Design the clamp that holds a robot's cable harness to its arm. Between the clamps the harness hangs in loops, and no loop may pull on the plugs at its end.

- Five cables and hoses run through a slit rubber block, 46 × 46 mm and 22 mm long along the cables. It closes on them when squeezed to 44 × 44 mm.
- The block rests on the same plane as two flat seats, each about 21 mm across, with M5 threads 66 mm apart. The block sits midway between them.
- Fitters must be able to take it off with the cables in place.
- Coolant spray and oil.
- Four sit on each arm: 6,000 a year.

The rubber has to be squeezed from three sides against the arm, and come free without unplugging a cable. A hat-shaped strip does both: two screws out and it lifts off.

It is laser cut from 2 mm mild steel and bent four times at a 2 mm inner radius. The window inside is 44 mm wide and 44 mm high, so tightening the screws squeezes the 46 mm block by 2 mm each way. At 18 mm wide, the strip leaves 2 mm of the 22 mm block showing on each side, so no steel edge touches a cable.

The feet have 5.5 mm holes 66 mm apart and are narrower than the 21 mm seats. Two 5 mm holes go through the roof. The edges are tumbled, then the part is zinc plated against coolant.

The model, in CadQuery:

```python
"""Cable clamp."""

import cadquery as cq

CLAMP_WINDOW = 44
THICKNESS = 2
WIDTH = 18
RADIUS = 2
OUTER_RADIUS = RADIUS + THICKNESS

# flat legs between the bends
FOOT = 15
SIDE = CLAMP_WINDOW - 6
TOP = CLAMP_WINDOW - 4
LENGTH = 2 * (FOOT + OUTER_RADIUS + RADIUS) + TOP
HEIGHT = OUTER_RADIUS + SIDE + OUTER_RADIUS


def make_cable_clamp():
    strip = (
        cq.Workplane("XZ")
        # underside, from the left foot to the right one
        .hLine(FOOT)
        .tangentArcPoint((OUTER_RADIUS, OUTER_RADIUS))
        .vLine(SIDE)
        .tangentArcPoint((RADIUS, RADIUS))
        .hLine(TOP)
        .tangentArcPoint((RADIUS, -RADIUS))
        .vLine(-SIDE)
        .tangentArcPoint((OUTER_RADIUS, -OUTER_RADIUS))
        .hLine(FOOT)
        .vLine(THICKNESS)
        # upper side, back again
        .hLine(-FOOT)
        .tangentArcPoint((-RADIUS, RADIUS))
        .vLine(SIDE)
        .tangentArcPoint((-OUTER_RADIUS, OUTER_RADIUS))
        .hLine(-TOP)
        .tangentArcPoint((-OUTER_RADIUS, -OUTER_RADIUS))
        .vLine(-SIDE)
        .tangentArcPoint((-RADIUS, -RADIUS))
        .hLine(-FOOT)
        .close()
        .extrude(WIDTH / 2, both=True)
    )
    above = cq.Workplane("XY", origin=(0, 0, HEIGHT))
    top_start = FOOT + OUTER_RADIUS + RADIUS
    return (
        strip
        .copyWorkplane(above)
        .pushPoints([(8, 0), (LENGTH - FOOT + 7, 0)])
        .hole(5.5)
        .copyWorkplane(above)
        .pushPoints([(top_start + 11, 0), (top_start + 29, 0)])
        .hole(5)
    )


result = make_cable_clamp()
```
